Please design the carrying handle of a 4 kg indoor robot. It stands on the robot's flat lid, which is 5 mm thick, and is held by two M5 screws from below, 139 mm apart. Datum: the lid's top, midway between the screws. Picked up by the handle, the robot hangs nose down, so the pull runs along the lid, square to the line of the screws: 160 N at the grip, four times the weight. Four fingers must fit: at least 100 mm wide and 35 mm high. Nothing may stand more than 75 mm above the lid, as a light sensor further forward must not be shaded. Indoor use, bare hands, 20 a year.

The pull bends both legs at their feet, so the legs set the size. Each takes 80 N, 49 mm above the top of its foot: 3.9 N m. A round leg of 20 mm with a 6.4 mm insert hole has a section modulus of 777 mm³, which gives 5 MPa. That matters because the handle is printed upright in PETG, and this stress pulls the layers apart. Ten perimeters make the legs nearly solid.

The feet spread to 40 mm, so tipping pulls each M5 screw with about 80 × 54 / 20 = 216 N. The screws enter brass inserts from below, which leaves the top smooth.

The grip is the same 20 mm round, bent into the legs. The whole stands 64 mm high and leaves 44 mm under the bar and 119 mm between the legs.

The part in build123d (millimetres):

```python
"""Handle."""

from build123d import *

SIDES = (1, -1)  # right, left
UP = (Align.CENTER, Align.CENTER, Align.MIN)


def both(*points):
    """Each point on the right, then on the left."""
    return [(s * x, *rest) for x, *rest in points for s in SIDES]


EDGE = 0.5  # broken edges and lead-ins
INSERTS = {2.5: (3.5, 4), 3: (4, 5.7), 4: (5.6, 8.1), 5: (6.4, 9.5)}  # thread: hole, length
HANDLE_SPAN = 139
HANDLE_D = 20
HANDLE_H = 64
HANDLE_BEND = 11
FOOT_D = 40
FOOT_T = 5


def insert_hole(d):
    return INSERTS[d][0] / 2, INSERTS[d][1] + 1.8


x, top = HANDLE_SPAN / 2, HANDLE_H - HANDLE_D / 2
with BuildPart() as handle:
    with Locations(*both((x, 0))):
        Cylinder(FOOT_D / 2, FOOT_T, align=UP)
    fillet(handle.edges().group_by(Axis.Z)[-1], FOOT_T / 2)
    chamfer(handle.edges().group_by(Axis.Z)[0], EDGE)
    with BuildLine(Plane.XZ) as path:
        FilletPolyline((x, 1), (x, top), (-x, top), (-x, 1), radius=HANDLE_BEND)
    with BuildSketch(Plane(origin=(x, 0, 1))):
        Circle(HANDLE_D / 2)
    sweep(path=path.line)
    with Locations(*both((x, 0))):
        Cylinder(*insert_hole(5), align=UP, mode=Mode.SUBTRACT)

result = handle.part
```
